- Output member of a leg's planetary drive: it carries three planets and turns the leg. 15 N m peak, both ways.
- Datum: the actuator's mounting face, z toward the leg.
- Planets: 15 mm across, z −12.3 to −4.3, on hardened 4 mm pins 23.8 long at radius 9.6, every 120°; a 0.2 mm washer on each side.
- Ring gear around them, 32.6 mm inside its teeth.
- Output bearing: bore 35, z −3 to 2. The leg's spacer presses on its inner ring from above.
- Spacer: face at z 5, six M4 screws on a 26 mm circle, the first 30° from a planet; it locates on the pins, which must stand out at least 3 mm.
- Sun gear's bearing, 4 x 9 x 4, at z −4 to 0.
- Rotor behind: 9 mm hub on the axis, widening to 12 mm at z −16.
- 240 a year.

At 15 N m each pin carries 15 / 3 / 0.0096 = 520 N. Held at one end, it would bend at about 360 MPa and tilt its planet. Held at both ends, it sees about 90 MPa. So flange and cage are one piece, and each pin's hole is reamed through both walls in one pass.

I turn it from 7075-T6 bar, then mill three windows through which the planets slide in from the side. Each is 8.6 mm high: planet, two washers and 0.2 mm of play. The cage is 31.5 mm across, 0.5 mm clear of the ring gear's teeth, and three pillars join its walls. The rear wall is 2.7 mm thick with a 10 mm bore for the rotor's hub.

A 37.4 mm collar supports the bearing's inner ring. The top ends at z 4.8, so the spacer clamps the ring and not the carrier. The pins stand 3.7 mm out as the spacer's dowels.

The part in build123d (millimetres):

```python
"""Carrier. Output flange and planet cage in one piece, so that both ends of a pin lie in one reamed hole; the pins stand out as the spacer's dowels."""

import math
from build123d import *

LEAD_IN = 0.4
SEAT_FIT = 0.01
SLIP_FIT = 0.01                   # play of a bearing ring that is pushed home by hand
OUTPUT_Z = 5
MAIN_BEARING, MAIN_Z = (35, 46, 5), -3            # crossed roller ring: bore, outside, width
MODULE = 0.4
SUN_TEETH = 12
PLANET_TEETH = 36
PLANET_R, PLANET_ANGLES = MODULE * (SUN_TEETH + PLANET_TEETH) / 2, (0, 120, 240)
PIN_D = 4
PIN_PRESS = 0.02
PIN_MOUTH = 4.6
CARRIER_BACK, CARRIER_COLLAR_D, CARRIER_RELIEF_D, OUTPUT_PCD = -4, 37.4, 7, 26
CARRIER_TOP = OUTPUT_Z - 0.2                      # clear of the spacer, which bears on the inner ring
CAGE_D, CAGE_T, CAGE_BORE, CAGE_Z = 31.5, 2.7, 10, -12.6    # the carrier's cage, and the wall that holds the pins' far ends
CAGE_WINDOW_W, CAGE_WINDOW_R, CAGE_WINDOW_X = 18.6, 2.5, 2  # a window for each planet; three pillars stay between them
CAGE_BACK = CAGE_Z - CAGE_T
SUN_BEARING = (4, 5.6, 9, 4)


def polar(r, angle):
    return r * math.cos(math.radians(angle)), r * math.sin(math.radians(angle))


def circle_of(r, count, start=0):
    return [polar(r, start + 360 * i / count) for i in range(count)]


PLANET_PINS, OUTPUT_SCREWS = [polar(PLANET_R, a) for a in PLANET_ANGLES], circle_of(OUTPUT_PCD / 2, 6, 30)


def half_section(points):
    """A closed outline of (radius, z), to revolve about Z."""
    with BuildSketch(Plane.XZ) as section:
        with BuildLine():
            Polyline(*points, close=True)
        make_face()
    return section.sketch


def carrier_section():
    r, seat, seat_end = (MAIN_BEARING[0] - SLIP_FIT) / 2, (SUN_BEARING[2] - SEAT_FIT) / 2, CARRIER_BACK + SUN_BEARING[3]
    cage, bore = CAGE_D / 2, CAGE_BORE / 2
    return [(bore, CAGE_BACK), (bore, CARRIER_BACK), (seat, CARRIER_BACK + bore - seat), (seat, seat_end),
            (CARRIER_RELIEF_D / 2, seat_end), (CARRIER_RELIEF_D / 2, seat_end + 1), (0, seat_end + 1), (0, CARRIER_TOP), (r - LEAD_IN, CARRIER_TOP),
            (r, CARRIER_TOP - LEAD_IN), (r, MAIN_Z), (CARRIER_COLLAR_D / 2, MAIN_Z), (CARRIER_COLLAR_D / 2, CARRIER_BACK), (cage, CARRIER_BACK),
            (cage, CAGE_BACK + LEAD_IN), (cage - LEAD_IN, CAGE_BACK)]


def cage_window(angle=0):
    """The floor of a planet's window, facing outward."""
    floor = Plane((0, 0, (CAGE_Z + CARRIER_BACK) / 2), x_dir=(*polar(1, angle + 90), 0), z_dir=(*polar(1, angle), 0)).offset(CAGE_WINDOW_X)
    with BuildSketch(floor) as window:
        RectangleRounded(CAGE_WINDOW_W, CARRIER_BACK - CAGE_Z, CAGE_WINDOW_R)
    return window.sketch


with BuildPart() as carrier:
    revolve(half_section(carrier_section()), Axis.Z)
    with Locations(Plane.XY.offset(CAGE_BACK).reverse()), Locations(*PLANET_PINS):
        CounterSinkHole((PIN_D - PIN_PRESS) / 2, PIN_MOUTH / 2, counter_sink_angle=90)
    with Locations((0, 0, CARRIER_TOP)), Locations(*OUTPUT_SCREWS):
        Hole(4 / 2, depth=CARRIER_TOP - CARRIER_BACK + CAGE_WINDOW_R)
    for angle in PLANET_ANGLES:
        extrude(cage_window(angle), CAGE_D / 2, mode=Mode.SUBTRACT)

result = carrier.part
```
